A coolant overflow bottle and a filler neck ride on one cylinder of a two-stroke engine, and this part carries them. All its neighbours end in the same upright plane. The cylinder has three M6 threads: take the first as datum, with the others at (28, 0) and (−4, 58) mm, sideways and up. The bottle, 0.36 kg when full, has M4 threads at (24, 110), (24, 62) and (58, 66). The filler, about 0.25 kg with its hose and coolant, has them at (85, 113) and (99, 113). The crank shakes everything at up to 117 Hz, so the whole should ring above twice that. We build 100 a year.

Because all the threads end in one plane, a flat plate will do, and a flat plate has no bend that could spring. Stiffness against 117 Hz sets its thickness: I take 10 mm of 6061-T6. By estimate the loaded plate rings at 255 Hz or more, against the 234 Hz asked, and a tap test must confirm it.

The outline is cut by laser, which needs no tool at 100 a year. It is broad round the three M6 holes and runs up behind the bottle. A short arm, 22 mm high at its end, reaches sideways to the filler. Corners are rounded by 5 or 6 mm, since a sharp inner corner would start a crack under vibration.

The holes are drilled after cutting, three of 6.6 mm and five of 4.5 mm, all from one side.

CAD program (CadQuery, mm):

```python
"""Header bracket. x (sideways) and y (up) are counted from the crank's axis, so the datum thread lies at (122, 0). The face at z = 10 bears on the cylinder."""

import cadquery as cq

CLEAR = {3: 3.4, 4: 4.5, 5: 5.5, 6: 6.6, 8: 9}

BRACKET_T = 10
BRACKET_SIDE = [(108, -11, 6), (162, -11, 6), (168, 44, 6), (194, 52, 6), (194, 94, 6), (232, 102, 5), (232, 124, 5), (134, 124, 6), (134, 76, 6), (108, 70, 6)]
BRACKET_BOLTS, BOTTLE_SCREWS, FILLER_SCREWS = [(122, 0), (150, 0), (118, 58)], [(146, 110), (146, 62), (180, 66)], [(207, 113), (221, 113)]

bracket = cq.Workplane("XY").polyline([p[:2] for p in BRACKET_SIDE]).close().extrude(BRACKET_T)
for x, y, radius in BRACKET_SIDE:
    bracket = bracket.edges(cq.selectors.NearestToPointSelector((x, y, BRACKET_T / 2))).fillet(radius)

bracket = (
    bracket.faces(">Z")
    .workplane(origin=(0, 0, BRACKET_T))
    .pushPoints(BRACKET_BOLTS)
    .hole(CLEAR[6])
    .faces(">Z")
    .workplane(origin=(0, 0, BRACKET_T))
    .pushPoints(BOTTLE_SCREWS + FILLER_SCREWS)
    .hole(CLEAR[4])
)

result = bracket
```
